Hospital floors must not be marked by the two drive wheels of a cleaning robot, and each wheel needs a tread that grips when damp. The axle is 76 mm above the floor. The cast aluminium hub has a rim from 1 to 52 mm, measured outward from the wheel's inner side; its radius is 50.3 mm at the inner edge, 51 mm at 38 and 50.6 mm at the outer edge. A steel guard stands 81 mm behind the axle. On the robot's right a scanner's steel guard also hangs beside the tyre: its lower edge lies 61 mm above the axle and, level with the wheel's inner side, 45 mm behind it, and runs outward and to the rear at 45°. Each wheel carries up to 800 N and drives with up to 40 N m at its peak, at 1 m/s or less. Plan for 2,400 a year.

The axle height sets the outer radius at 76 mm, which leaves 25 mm of rubber on the rim and 5 mm of air to the guard behind it. The scanner's guard comes closer: with a plain lower edge it would pass the right tyre's inner shoulder with only 1.6 mm of air, which the tolerances of a welded frame and a moulded tyre can use up. The guard's designer is therefore asked for a notch in that edge, 5 mm high and 20 mm long; measured along the edge, it runs from 8 mm inboard of the tyre's inner side to 12 mm outboard of it. That gives 5 mm of air there too, and the tyre keeps its full tread. Natural rubber grips well on damp floors, and a grey compound avoids the black marks of carbon-filled rubber.

It is pressed and cured directly on the hub, so there is no separate tyre to fit or to creep. The peak torque pulls on the bond with 40,000 / 51 = 784 N over some 16,300 mm², only 0.05 N/mm².

The rim is largest at 38 mm, so the mould parts there. From that line the tread falls by 0.6 mm to the inner side and by 0.3 mm to the outer side, which lets the wheel out of both halves. The tyre is 53 mm wide and overlaps each edge of the rim by 1 mm. Its shoulders are rounded at 3 mm.

The part in CadQuery (millimetres):

```python
"""Tyre."""

import cadquery as cq

AXLE_Z = 76
WHEEL_W = 53
RIM_R = 51

tyre = (
    cq.Workplane("XZ")
    .polyline([
        (RIM_R - 0.7, 1),
        (RIM_R + 2, 0),
        (AXLE_Z - 0.6, 0),
        (AXLE_Z, 38),
        (AXLE_Z - 0.3, WHEEL_W),
        (RIM_R + 2, WHEEL_W),
        (RIM_R - 0.4, 52),
        (RIM_R, 38),
    ])
    .close()
    .revolve(360, (0, 0, 0), (0, 1, 0))
    .faces("<Z or >Z")
    .edges()
    .filter(lambda e: e.radius() > AXLE_Z - 1)
    .fillet(3)
)

result = tyre
```
